A pull cord in an arm prosthesis ends in this part, which passes the pull to a coil spring. It slides in a nylon bore of 13.4 mm and rests at z = 0 against a 4 mm steel pin across that bore. The spring, 12.6 mm outside and 9 mm inside, pushes it onto the pin; the spring's far seat is at z = 72.5, and it must give 102 N at a length of 70 mm. The 1.2 mm braided cord comes along the axis through a fixed tube, 6.4 mm outside and 4 mm inside, whose end at z = 30 limits the travel. At least 21.1 mm of travel is needed, at up to 192 N. The cord's knot is drawn in past the pin from below. Sweat reaches the part, and 300 are made a year.

The spring presses the part onto the pin day and night, and nylon would creep there, so I turn it from 6061 aluminium and anodise it against sweat.

The flange is 13 mm across, 0.2 mm clear of the bore on each side. It is 2.5 mm thick, which sets the spring to 70 mm and so to 102 N. An 8.4 mm stem centres the spring. The stem ends at z = 7, which leaves 23 mm to the tube.

On the pin's side a 90° cup with an 11 mm mouth takes the knot, which slips in beside the pin and wedges over a 1.4 mm hole. A flat rim of 0.7 mm remains round the cup to rest on the pin, and where the stem begins the cup leaves a wall of 0.85 mm, measured square to the cone. On the other side the hole opens to 3 mm, so the cord doesn't meet a sharp edge.

CAD program (CadQuery, mm):

```python
"""Spring plunger. The knot slips past the barrel's pin into its cup."""

import cadquery as cq

BARREL_BORE = 13.4
PLUNGER_T, PLUNGER_STEM, PLUNGER_CUP, PLUNGER_ENTRY, KNOT_BORE = 2.5, (8.4, 7), 11, 3, 1.4


def round_piece(profile):
    """A solid of revolution about Z inside a profile of (radius, height)."""
    points = [(0, profile[0][1]), *profile, (0, profile[-1][1])]
    return cq.Workplane("XZ").polyline(points).close().revolve(360, (0, 0), (0, 1))


def plunger_profile():
    """(radius, height) from the flange's face to the stem's end."""
    flange, stem, end = BARREL_BORE / 2 - 0.2, PLUNGER_STEM[0] / 2, PLUNGER_STEM[1]
    return [(flange - 0.3, 0), (flange, 0.3), (flange, PLUNGER_T), (stem, PLUNGER_T), (stem, end - 0.5), (stem - 0.5, end)]


plunger = round_piece(plunger_profile())
for place, mouth in (("<Z", PLUNGER_CUP), (">Z", PLUNGER_ENTRY)):
    plunger = plunger.faces(place).workplane(origin=(0, 0, 0)).cskHole(KNOT_BORE, mouth, 90)

result = plunger
```
